This door is part of a toy letter's face and carries a robot's arm on its inside. X runs from the letter's spine, Y from its foot, Z from the middle plane.

- Fills X 0 to 23.25, Y 35.25 to 80, face at Z 13.75. Below Y 55.6 another part closes the spine to X 3.5.
- Hinge link: jaws 2.15 mm apart, axis X 19.85, Z 11.25, between Y 40 and 56.7; clicks at 0 and 61 degrees; back at Z 9.05; snap-on push 55 N.
- Arm: pivots at (7.4, 72.3), back at Z 10.95. Its bore narrows from 5.2 to 4.55 mm and ends in a shoulder at Z 5.35. It holds 2.2 N mm, and comes off unbroken if forced.
- The stowed head swings up past X 27; the shut door must bar it.
- Joining tab on top: X 20.8 to 27.5, Z 4.9 to 7.4, 3 mm high.
- 100,000 a year.

One ABS injection moulding can carry face, hinge pins, arm pivot and tab, with the face in the cavity.

The arm needs friction and must snap on, so its pivot is a split peg, 5 mm thick with a 1.8 mm slot. The 4.55 mm throat squeezes the prongs, and they press back. Two barbs stand out 0.3 mm and catch behind the bore's shoulder. Their backs slope by 20 degrees, so a forced arm pulls off. The slot runs the peg's whole length and has a round root, which spreads the bending. Two windows in the face let the mould form the barbs.

For the link there are two 2.55 mm pins with flats 2.3 mm apart, one pair for each click. A ledge at Z 9.0 stops the door flush.

The roof reaches forward to X 28.3 and in to Z 0.2, across the head's path, and it carries the tab. Its inner front corner is rounded by 3 mm.

CAD program (CadQuery, mm):

```python
"""Door right."""

import math
import cadquery as cq

DRAFT = 0.6
WALL, RIB = 1.4, 1.2
LEAD = 0.3  # lead-in of bores and pins
CLOSE_GAP = 0.05  # between faces that all but touch
BLEND = 0.5  # radius at the root of a spring or post
SEAM = 0.5
BEYOND = 90  # outside every piece
HEIGHT = 80
HALF = 13.75
CORNER = 2
EDGE = 1.3
BAND, BAND_RISE = 3.1, 0.5
FIELD = HALF - BAND_RISE
DECK_SEAM = 35
DOOR_SEAM = 23.5
HINGE_DEPTH = 2.5
HINGE_Z = HALF - HINGE_DEPTH
DOOR_PITCH = 7.3
OUTER_PIN_D = 2.55
PIN_FLATS, PIN_LENGTH = 2.3, 1.8
FORK_GAP = 1
LEAF = 1.7
LINK_PARTING = FORK_GAP / 2
STOP_Z = HINGE_Z - LINK_PARTING - LEAF - CLOSE_GAP  # ledges behind the links stop every hinge flush
SEAM_BEVEL = 0.9  # lets the corners roll past each other
LIP_GAP = 0.2
DOOR_LIPS = (3.2, 2.9)  # how far the link reaches past its pins: in the torso, in the door
DOOR_NOTCH_Y = (40, 56.7)
DOOR_PIN = DOOR_SEAM - DOOR_PITCH / 2
DOOR_FRONT, DOOR_FOOT = DOOR_SEAM - SEAM / 2, DECK_SEAM + SEAM / 2
DOOR_INSIDE, DOOR_RIM, DOOR_PARTING = 12, 11.1, 4.9
PIN_WINDOW = 3
PLATE_NOTCH = [(-1, 58), (3.5, 55.6)]
HOUSING = DOOR_PIN - DOOR_LIPS[1] - LIP_GAP
PARTITION, PARTITION_FOOT, PARTITION_CORNER = HOUSING - RIB, 58.5, 2.5  # wall between the stowed arm and head
HOUSING_CORNER = 1
ROOF_FRONT, ROOF_Z, ROOF_ROOT, ROOF_CORNER = 28.3, (0.2, 7.4), 2.4, 3
FOOT_PIP = (7.4, 1.8, 0.4)  # place, diameter, height
TAB_X, TAB_HEIGHT = (20.8, 27.5), 3
LOUVRE_X, LOUVRE_Y, LOUVRE_PITCH, LOUVRES = (8.8, 15), 38.5, 1.5, 14
SHOULDER = (7.4, 72.3)
PEG_D, PEG_TIP_D, PEG_SLOT, PEG_NOSE, PEG_TAPER = 5, 4.8, 1.8, 1.6, 10
PEG_BARB, BARB_WIDTH, BARB_PLAY = 0.3, 2.2, 0.2
BARB_SLOPE = 20  # of the barbs' backs: a forced arm pulls off before a prong yields, and presses on again
BARB_WINDOW = (3, 4.2)  # width; reach from the peg's axis
ARM_Z = DOOR_RIM - 0.15
SHOULDER_SEAT = 5.6
DOOR_POSE = 61
SLOPE = math.tan(math.radians(DRAFT))


def rect(x0, x1, y0, y1):
    return [(x0, y0), (x1, y0), (x1, y1), (x0, y1)]


def inset(points, amount):
    """Moves the sides of an anticlockwise polygon inward and keeps its corners sharp."""
    moved = []
    for i, (x, y) in enumerate(points):
        (x0, y0), (x1, y1) = points[i - 1], points[(i + 1) % len(points)]
        a, b = math.hypot(x - x0, y - y0), math.hypot(x1 - x, y1 - y)
        nx, ny = (y0 - y) / a, (x - x0) / a
        mx, my = (y - y1) / b, (x1 - x) / b
        k = amount / (1 + nx * mx + ny * my)
        moved.append((x + k * (nx + mx), y + k * (ny + my)))
    return moved


def pad(points, z0, z1, draft=DRAFT, true_at=None):
    """A polygon from z0 to z1. It narrows that way by the draft, and has its drawn size at z0 or at true_at."""
    neutral = z0 if true_at is None else true_at
    slope = math.copysign(math.tan(math.radians(draft)), z1 - z0)
    start, end = (
        [cq.Vector(x, y, z) for x, y in inset(points, (z - neutral) * slope)] for z in (z0, z1)
    )
    n = len(points)
    sides = [[start[i - 1], start[i], end[i], end[i - 1]] for i in range(n)]
    faces = [cq.Face.makeFromWires(cq.Wire.makePolygon(loop, close=True)) for loop in (start, end, *sides)]
    return cq.Workplane(obj=cq.Solid.makeSolid(cq.Shell.makeShell(faces)))


def block(x0, x1, y0, y1, z0, z1):
    return cq.Workplane("XY").box(x1 - x0, y1 - y0, z1 - z0, centered=False).translate((x0, y0, z0))


def letter_corner(margin, z0, z1):
    """The letter's drafted outline round the door's upper corner, a margin inside its edge at z0."""
    return (
        cq.Workplane("XY", origin=(0, 0, z0))
        .moveTo(margin, 0)
        .lineTo(BEYOND, 0)
        .lineTo(BEYOND, HEIGHT - margin)
        .lineTo(CORNER, HEIGHT - margin)
        .tangentArcPoint((margin, HEIGHT - CORNER), relative=False)
        .close()
        .extrude(z1 - z0, taper=DRAFT)
    )


def rounding(at, ways, r, length):
    """Rounds off an edge along Y at a point in X and Z; the piece lies toward ways."""
    (x, z), (u, v) = at, ways
    k = r * (1 - math.sqrt(0.5))
    return (
        cq.Workplane("XZ")
        .moveTo(x - u, z - v)
        .lineTo(x + u * r, z - v)
        .lineTo(x + u * r, z)
        .threePointArc((x + u * k, z + v * k), (x, z + v * r))
        .lineTo(x - u, z + v * r)
        .close()
        .extrude(-length)
    )


def turned(points):
    """Revolves (radius, z) points about the shoulder's axis."""
    return cq.Workplane("XZ", origin=(*SHOULDER, 0)).polyline(points).close().revolve(360, (0, 0), (0, 1))


def across_shoulder(half_width):
    x, y = SHOULDER
    return rect(x - half_width, x + half_width, y - PEG_D, y + PEG_D)


def drafted(d, length):
    """Diameter of a post so far from its root."""
    return d - 2 * length * SLOPE


BARB_Z = ARM_Z - SHOULDER_SEAT - BARB_PLAY

# the hand plate completes the letter at the spine
door_zone = [
    *PLATE_NOTCH,
    (PLATE_NOTCH[1][0], DOOR_FOOT),
    (DOOR_FRONT, DOOR_FOOT),
    (DOOR_FRONT, BEYOND),
    (-1, BEYOND),
]
top = HEIGHT - DOOR_PARTING * SLOPE
roof = [(HOUSING, HEIGHT - ROOF_ROOT), (ROOF_FRONT, HEIGHT - WALL), (ROOF_FRONT, top), (HOUSING, top)]

# the letter's block, with its chamfer and the raised band round the sunk field
door = letter_corner(0, 0, HALF).faces(">Z").edges().chamfer(EDGE)
door = door.cut(block(EDGE + BAND, BEYOND + 1, -1, HEIGHT - EDGE - BAND, FIELD, HALF + 1))
door = door.intersect(pad(door_zone, DOOR_PARTING, HALF, true_at=HALF))

# low tray for the arm; the hinge's housing stands beside it
door = door.cut(pad(rect(-2, PARTITION, 0, BEYOND), DOOR_PARTING, DOOR_RIM))
inside = (
    letter_corner(RIB + (DOOR_RIM - DOOR_PARTING) * SLOPE, DOOR_RIM, DOOR_INSIDE)
    .intersect(pad(inset(door_zone, RIB), DOOR_RIM, DOOR_INSIDE, true_at=DOOR_PARTING))
    .intersect(pad(rect(0, PARTITION, 0, BEYOND), DOOR_RIM, DOOR_INSIDE, true_at=DOOR_PARTING))
)
door = door.cut(inside)
front = DOOR_FRONT - RIB
under_roof = HEIGHT - ROOF_ROOT + (front - HOUSING) * (ROOF_ROOT - WALL) / (ROOF_FRONT - HOUSING)
upper = [
    (HOUSING, DOOR_NOTCH_Y[1] + RIB),
    (front, DOOR_NOTCH_Y[1] + RIB),
    (front, under_roof),
    (HOUSING, HEIGHT - ROOF_ROOT),
]
door = door.cut(pad(upper, DOOR_PARTING, DOOR_INSIDE))
door = door.cut(pad(rect(HOUSING, front, DOOR_FOOT + RIB, DOOR_NOTCH_Y[0] - RIB), DOOR_PARTING, DOOR_INSIDE))
door = door.cut(pad(rect(HOUSING, DOOR_SEAM + 1, *DOOR_NOTCH_Y), HALF, DOOR_PARTING + RIB, true_at=HINGE_Z))
# windows in the back of the hinge's housing; the core reaches the pins through them
for y in (DOOR_NOTCH_Y[0], DOOR_NOTCH_Y[1] - PIN_WINDOW):
    window = rect(DOOR_PIN - PIN_WINDOW / 2, DOOR_PIN + PIN_WINDOW / 2, y, y + PIN_WINDOW)
    door = door.cut(pad(window, DOOR_PARTING, HINGE_Z, true_at=HINGE_Z))
door = door.cut(rounding((PARTITION, DOOR_PARTING), (1, 1), HOUSING_CORNER, PARTITION_FOOT))

# ledge that stops the door flush on its link
ledge = (DOOR_NOTCH_Y[0] + PIN_WINDOW + SEAM, DOOR_NOTCH_Y[1] - PIN_WINDOW - SEAM)
door = door.union(block(DOOR_FRONT - RIB, DOOR_FRONT, *ledge, DOOR_PARTING + RIB / 2, STOP_Z))

# roof and partition reach to the middle of the letter; the roof locks the stowed head and carries the combining tab
roof_and_partition = [(PARTITION, PARTITION_FOOT), (HOUSING, PARTITION_FOOT), *roof[:3], (PARTITION, top)]
door = door.union(pad(roof_and_partition, DOOR_PARTING, ROOF_Z[0]))
door = door.union(pad(roof, DOOR_PARTING, ROOF_Z[1]))
door = door.cut(
    cq.Workplane("YZ")
    .polyline([
        (PARTITION_FOOT - 1, -1),
        (PARTITION_FOOT + PARTITION_CORNER + 1, -1),
        (PARTITION_FOOT - 1, PARTITION_CORNER + 1),
    ])
    .close()
    .extrude(BEYOND)
)
# the roof's corner is round, so that it slides on the other door and doesn't hook it
door = door.cut(rounding((ROOF_FRONT, ROOF_Z[0]), (-1, 1), ROOF_CORNER, BEYOND))
tab = block(*TAB_X, HEIGHT - RIB, HEIGHT + TAB_HEIGHT, DOOR_PARTING, ROOF_Z[1]).edges("|Z").fillet(0.7)
door = door.union(tab)

# bevel that breaks the edge between the face and the seam
door = door.cut(
    cq.Workplane("XZ")
    .polyline([
        (DOOR_FRONT + 1, HALF - SEAM_BEVEL - 1),
        (DOOR_FRONT - SEAM_BEVEL - 1, HALF + 1),
        (DOOR_FRONT + 1, HALF + 1),
    ])
    .close()
    .extrude(-BEYOND)
)

# two pins that face each other across the notch
# a pair of flats lies along the link where it is flush, and another at the angle at which it clicks
slab = cq.Workplane("XY").box(2 * OUTER_PIN_D, 2 * BEYOND, PIN_FLATS)
flats = slab.intersect(slab.rotate((0, 0, 0), (0, 1, 0), -DOOR_POSE)).translate((DOOR_PIN, 0, HINGE_Z))
pin_r, pin_root = OUTER_PIN_D / 2, 0.4
for way, end in zip((1, -1), DOOR_NOTCH_Y):
    pin = (
        cq.Workplane("XY", origin=(DOOR_PIN, 0, HINGE_Z))
        .polyline([
            (0, end - way * pin_root),
            (pin_r, end - way * pin_root),
            (pin_r, end + way * (PIN_LENGTH - LEAD)),
            (pin_r - LEAD, end + way * PIN_LENGTH),
            (0, end + way * PIN_LENGTH),
        ])
        .close()
        .revolve(360, (0, 0), (0, 1))
    )
    door = door.union(pin.intersect(flats))

# pip under the foot, on which the door glides over the deck
x, d, height = FOOT_PIP
y = DOOR_FOOT + d / 2 - height
door = door.union(
    cq.Workplane("XY", origin=(0, 0, DOOR_RIM))
    .moveTo(x - d / 2, y)
    .threePointArc((x, y - d / 2), (x + d / 2, y))
    .close()
    .extrude(FIELD - SEAM - DOOR_RIM)
)

# louvres
louvres = (
    cq.Workplane("XY", origin=(0, 0, DOOR_INSIDE - BAND_RISE))
    .center(sum(LOUVRE_X) / 2, LOUVRE_Y + LOUVRE_PITCH / 4 + (LOUVRES - 1) * LOUVRE_PITCH / 2)
    .rarray(1, LOUVRE_PITCH, 1, LOUVRES)
    .rect(LOUVRE_X[1] - LOUVRE_X[0], LOUVRE_PITCH / 2)
    .extrude(BAND_RISE)
)
post = block(
    LOUVRE_X[0] - LOUVRE_PITCH, LOUVRE_X[0] - LOUVRE_PITCH / 2,
    LOUVRE_Y - 1, LOUVRE_Y + LOUVRES * LOUVRE_PITCH,
    DOOR_INSIDE - BAND_RISE, DOOR_INSIDE,
)
door = door.union(louvres).union(post)

# split shoulder peg, flatted so that its prongs can close; its barbs are moulded through the two windows
nose, r, tip = BARB_Z - PEG_NOSE, PEG_D / 2, PEG_TIP_D / 2
peg = turned([
    (0, DOOR_INSIDE),
    (r + (DOOR_INSIDE - ARM_Z) * SLOPE, DOOR_INSIDE),
    (r - (ARM_Z - BARB_Z) * SLOPE, BARB_Z),
    (0, BARB_Z),
])
door = door.union(peg.intersect(pad(across_shoulder(r), DOOR_INSIDE, BARB_Z, PEG_TAPER)))

# the round at the foot of the peg
foot_r = r - CLOSE_GAP
k = BLEND * (1 - math.sqrt(0.5))
root_blend = (
    cq.Workplane("XZ", origin=(*SHOULDER, 0))
    .moveTo(0, DOOR_INSIDE + LEAD)
    .lineTo(foot_r + BLEND, DOOR_INSIDE + LEAD)
    .lineTo(foot_r + BLEND, DOOR_INSIDE)
    .threePointArc((foot_r + k, DOOR_INSIDE - k), (foot_r, DOOR_INSIDE - BLEND))
    .lineTo(0, DOOR_INSIDE - BLEND)
    .close()
    .revolve(360, (0, 0), (0, 1))
)
door = door.union(root_blend)

# the barbs' windows follow the round of the peg, and leave its prongs their whole thickness
width, reach = BARB_WINDOW
barb_windows = pad(
    rect(SHOULDER[0] - width / 2, SHOULDER[0] + width / 2, SHOULDER[1] - reach, SHOULDER[1] + reach),
    HALF, BARB_Z, true_at=BARB_Z,
).cut(turned([(0, BARB_Z), (tip, BARB_Z), (tip - (HALF - BARB_Z) * SLOPE, HALF), (0, HALF)]))
door = door.cut(barb_windows)

back = (tip + PEG_BARB) * math.tan(math.radians(BARB_SLOPE))
barbs = turned([
    (0, BARB_Z + back),
    (tip + PEG_BARB, BARB_Z),
    (tip + PEG_BARB, BARB_Z - LEAD),
    (tip - 2 * PEG_BARB, nose),
    (0, nose),
])
door = door.union(barbs.intersect(pad(across_shoulder(BARB_WIDTH / 2), ARM_Z, nose, draft=0)))

root = drafted(PEG_SLOT, DOOR_INSIDE - nose)
low = DOOR_INSIDE - root / 2
slit = (
    cq.Workplane("YZ", origin=(SHOULDER[0] - PEG_D, SHOULDER[1], 0))
    .moveTo(-PEG_SLOT / 2, nose)
    .lineTo(PEG_SLOT / 2, nose)
    .lineTo(root / 2, low)
    .threePointArc((0, DOOR_INSIDE), (-root / 2, low))
    .close()
    .extrude(2 * PEG_D)
)
door = door.cut(slit)

result = door
```
